An imaging C slides between two roller plates. This piece joins those plates to the slewing ring that turns the C. 150 a year.

Datum: z = 0 is the face toward the C; the ring's axis is the origin.
- Roller plates: 19 mm edges on z = 0, centred at y = ±117.5. Each has M10 threads at x = ±90 and ±150, and 8 mm dowels at x = ±120, standing 26 proud.
- Ring: seat at z = 170.5; twelve M10 on a 219 circle, the first at 15°; two 8 mm dowels on that circle at 0° and 180°.
- Drive gearbox under z = 0: four M8 at x = ±20, y = −47.5 and −75.5, driven from the ring's side.
- Servo drive under z = 0: M4 at (−185, −60) and (−85, −60).
- Cables, two of them with 40 mm plugs, pass at (0, 52).
- Above z = 140 the piece turns inside a 268 mm hole.
- Loads at the ring: 3,000 N m tilting, 1,100 N m twisting.

Two patterns of screws, a rectangle below and a circle above, have to be joined over 170 mm. A plate with a hollow round neck does that directly. Milled from solid it would start as a 49 kg block and end near 14 kg, so at 150 a year I sand cast it in A356 and mill only the two end faces.

The neck is 244 across at the ring, inside the 268 hole. Its bore of about 198 leaves a 23 mm wall for the M10 threads on 219. Tilting gives 3,000 N m / 808 cm³ = 4 MPa there. The bore also gives access to the gearbox screws.

The plate is 396 × 268 and 25 thick, spotfaced to 22 under the screw heads. Each roller plate's dowel pair gets one round hole, which locates, and one slot, which only clocks; the ring's two dowels are pressed in. A 70 mm hole passes the cables and plugs. Casting asks for 1.5° draft outside, 2° in the bore, and 6 mm fillets at its floor.

CAD program (CadQuery, mm):

```python
"""Frontal saddle."""

import math
import cadquery as cq

THREE_QUARTERS = 19.05
CAST_DRAFT = 1.5
CAST_FILLET = 6
STOCK = 3
SEAT = 2.5
ARC_DEEP = 110
C_RADIUS = 870
CHEEK_AT, SADDLE_AT = 108, 112  # across the arc, and above its back
SADDLE_FLOOR = 22
NECK = 244
SHAFT_FROM = 23
SHAFT_TO = 52
RING_HIGH = 40
HUB_AT = 1245


def turned(corners):
    """A profile (r, z) taken round Z."""
    return cq.Workplane("XZ").polyline(corners).close().revolve(360, (0, 0, 0), (0, 1, 0))


THREAD = {4: (0.7, 3.3, 4.5, 8.2), 8: (1.25, 6.8, 9, 15), 10: (1.5, 8.5, 11, 18)}  # pitch, core, clearance, head
DOWEL_TIGHT, DOWEL_FREE = 7.98, 8.03  # ISO 2338, and the reamed holes in which it is pressed and slides


def tap(d, deep):
    """A tapped hole, open at Z 0."""
    pitch, core = THREAD[d][:2]
    end = -deep - 3 * pitch
    return turned([(0, 0.5), (d / 2, 0.5), (d / 2, -deep), (core / 2, -deep), (core / 2, end), (0, end - 0.3 * core)]).val()


def ream(across, deep):
    """The hole that a dowel is pressed into, open at Z 0."""
    r = across / 2
    return turned([(0, 1), (r, 1), (r, -deep), (0, -deep - 0.6 * r)]).val()


WHEEL_AT = (SHAFT_FROM + SHAFT_TO) / 2
OUTER_CIRCLE, RING_BOLTS = 219, 12
C_BACK = C_RADIUS + ARC_DEEP / 2
SADDLE_WAY, SADDLE_WAY_AT = 70, (0, 52)
CHEEK_Y = CHEEK_AT + THREE_QUARTERS / 2
CHEEK_SCREWS = [(x, y) for x in (-150, -90, 90, 150) for y in (-CHEEK_Y, CHEEK_Y)]
GEAR_FOOT_SCREWS = [(x, -WHEEL_AT - 24 + y) for x in (-20, 20) for y in (-14, 14)]
NECK_HIGH = HUB_AT + SEAT - RING_HIGH - C_BACK - SADDLE_AT


def frontal_saddle_casting():
    floor, foot, top = SADDLE_FLOOR + STOCK, NECK + 8, NECK_HIGH + STOCK

    tall = floor + STOCK
    inset = tall * math.tan(math.radians(CAST_DRAFT))
    lower = cq.Sketch().rect(396, 268).vertices().fillet(22)
    upper = cq.Sketch().rect(396 - 2 * inset, 268 - 2 * inset).vertices().fillet(22 - inset)
    base = (
        cq.Workplane("XY", origin=(0, 0, -STOCK))
        .placeSketch(lower, upper.moved(cq.Location(cq.Vector(0, 0, tall))))
        .loft(ruled=True)
        .faces(">Z")
        .edges()
        .fillet(4)
    )

    neck = turned([(0, 10), (foot / 2 + 3.5, 10), (foot / 2 + 3, floor + 1), (foot / 2, floor + 4), (NECK / 2, top), (0, top)])

    # The room that a pattern leaves in a casting, open at top.
    mouth = 198 / 2
    narrow = mouth - (top + 1 - floor) * math.tan(math.radians(CAST_DRAFT + 0.5))
    pocket = (
        turned([(0, floor), (narrow, floor), (mouth, top + 1), (0, top + 1)])
        .faces("<Z")
        .edges()
        .fillet(CAST_FILLET)
    )
    return base.union(neck).cut(pocket)


high = NECK_HIGH

saddle = frontal_saddle_casting().intersect(
    cq.Workplane("XY").box(600, 600, high, centered=(True, True, False))
)
saddle = saddle.cut(
    cq.Workplane("XY").center(*SADDLE_WAY_AT).circle(SADDLE_WAY / 2).extrude(SADDLE_FLOOR + 10)
)

# screws through the floor, their heads sunk to its finished thickness
saddle = (
    saddle.copyWorkplane(cq.Workplane("XY", origin=(0, 0, SADDLE_FLOOR + 6)))
    .pushPoints(CHEEK_SCREWS)
    .cboreHole(THREAD[10][2], THREAD[10][3], 6)
    .pushPoints(GEAR_FOOT_SCREWS)
    .cboreHole(THREAD[8][2], THREAD[8][3], 6)
)

# the ring's screws and dowels, in the top of the neck
ring_tap = tap(10, 17.5)
ring_dowel = ream(DOWEL_TIGHT, 12)
seat = cq.Workplane("XY", origin=(0, 0, high))
saddle = saddle.cut(
    seat.polarArray(OUTER_CIRCLE / 2, 180 / RING_BOLTS, 360, RING_BOLTS)
    .eachpoint(lambda loc: ring_tap.moved(loc), True)
)
saddle = saddle.cut(
    seat.pushPoints([(-OUTER_CIRCLE / 2, 0), (OUTER_CIRCLE / 2, 0)])
    .eachpoint(lambda loc: ring_dowel.moved(loc), True)
)

# the drive's screws, from below
drive_tap = tap(4, 9)
saddle = saddle.cut(
    cq.Workplane(cq.Plane(origin=(-135, -60, 0), xDir=(1, 0, 0), normal=(0, 0, -1)))
    .pushPoints([(-50, 0), (50, 0)])
    .eachpoint(lambda loc: drive_tap.moved(loc), True)
)

# The piece that slides over a pair of dowels has a hole, which places it, and a slot, which only clocks it.
saddle = saddle.cut(
    cq.Workplane("XY", origin=(0, 0, -1))
    .pushPoints([(-120, -CHEEK_Y), (120, CHEEK_Y)])
    .circle(DOWEL_FREE / 2)
    .extrude(SADDLE_FLOOR + 7)
)
saddle = saddle.cut(
    cq.Workplane("XY", origin=(0, 0, -1))
    .pushPoints([(120, -CHEEK_Y), (-120, CHEEK_Y)])
    .slot2D(10, DOWEL_FREE)
    .extrude(SADDLE_FLOOR + 7)
)

result = saddle
```
